- A platform between a drone's legs, with batteries above and training ballast below. 300 a year.
- Datum: centre of its upper face.
- Support: two 20 mm tubes along x at y = ±75, with saddle washers on top. M4 bolts at (±109, ±75) pass through everything, including the battery basket's feet above.
- Ballast: 10 kg of steel plates, 200 x 120 mm, against the underside between the tubes. Four M6 screws come up at (±84, ±48). They must hold without a loose nut.
- Batteries and basket: about 6 kg, on a footprint of 234 x 244 mm.
- The legs leave 330 mm clear along x.
- Hard landings at 1 m/s; rain and wet grass.
- Every gram is carried in flight.

Sixteen kilograms rest here, but most of it close to the two tubes, so a thin sheet will do. I laser-cut 5052 of 1.5 mm, which folds without cracking and stands the wet once anodised.

The tray is 270 x 258 mm, enough for the basket's feet with a margin all round. Its front and rear edges lie 44 mm outside the tubes and would flap, so both are folded down into 13 mm lips.

The ballast's four holes are 8.7 mm, for M6 clinch nuts pressed into the sheet. The plates can then be bolted on from below with no one holding a nut under the batteries.

Fifty-six slots of 30 x 9 mm take out about 60 g. They are set in three fields that keep clear of the bolts and the ballast's nuts. Outline and slots are broken by 0.3 mm on both faces, because hands reach in here at every change of ballast.

The part in CadQuery (millimetres):

```python
"""Tray."""

import cadquery as cq

QUARTERS = [(1, -1), (-1, -1), (1, 1), (-1, 1)]
M4_CLEAR = 4.5
LEG_Y = 75
TRAY_HALF_W, TRAY_HALF_L, TRAY_T, TRAY_LIP = 135, 129, 1.5, 13
TRAY_BOLTS = [(a * 109, b * LEG_Y) for a, b in QUARTERS]
VENT = (30, 9, 3)
VENT_PITCH = (42, 15.5)
TRAY_VENTS = (3, 14)
WING_VENTS = (1, 7)
EDGE_BREAK = 0.3  # brushed on the flat blanks
BALLAST_NUTS, BALLAST_HOLE = [(a * 84, b * 48) for a, b in QUARTERS], 8.7  # four M6 hold 10 kg of steel plates, 200 x 120 x 53, under the tray


def bent_block(half_l, height, radius):
    """A block as wide as the tray, standing at the lips' ends, with its two long top edges rounded."""
    return (
        cq.Workplane(origin=(0, 0, -TRAY_LIP))
        .box(2 * TRAY_HALF_W, 2 * half_l, height, centered=(True, True, False))
        .edges("|X and >Z")
        .fillet(radius)
    )


def break_edges(sheet, t):
    """Breaks a sheet's outline on both faces."""
    return sheet.faces("<X or >X or <Z").edges().filter(lambda edge: edge.Length() > 1.1 * t).chamfer(EDGE_BREAK)


def cut_vents(sheet, t, fields):
    """Slots with both edges broken. Each field is its place in the sheet's middle plane, and its columns and rows."""
    width, height, radius = VENT
    flare = 2 * EDGE_BREAK
    outline = cq.Sketch().rect(width + 2 * flare, height + 2 * flare).vertices().fillet(radius + flare)
    slot = (
        cq.Workplane("XY", origin=(0, 0, -t / 2 - EDGE_BREAK))
        .placeSketch(outline)
        .extrude(flare, taper=45)
        .faces(">Z")
        .wires()
        .toPending()
        .extrude(t / 2 - EDGE_BREAK)
        .mirror("XY", union=True)
        .val()
    )
    for place, count in fields:
        vents = cq.Workplane(origin=place).rarray(*VENT_PITCH, *count).eachpoint(lambda loc: slot.moved(loc))
        sheet = sheet.cut(vents)
    return sheet


TRAY_FIELDS = [(0, TRAY_VENTS), *[(x, WING_VENTS) for x, _ in TRAY_BOLTS[:2]]]

# inside radii of one thickness
tray = bent_block(TRAY_HALF_L, TRAY_LIP, 2 * TRAY_T).cut(
    bent_block(TRAY_HALF_L - TRAY_T, TRAY_LIP - TRAY_T, TRAY_T)
)
tray = break_edges(tray, TRAY_T)
tray = (
    tray.copyWorkplane(cq.Workplane("XY"))
    .pushPoints(TRAY_BOLTS)
    .hole(M4_CLEAR, TRAY_T)
    .pushPoints(BALLAST_NUTS)
    .hole(BALLAST_HOLE, TRAY_T)
)
tray = cut_vents(tray, TRAY_T, [((x, 0, -TRAY_T / 2), count) for x, count in TRAY_FIELDS])

result = tray
```
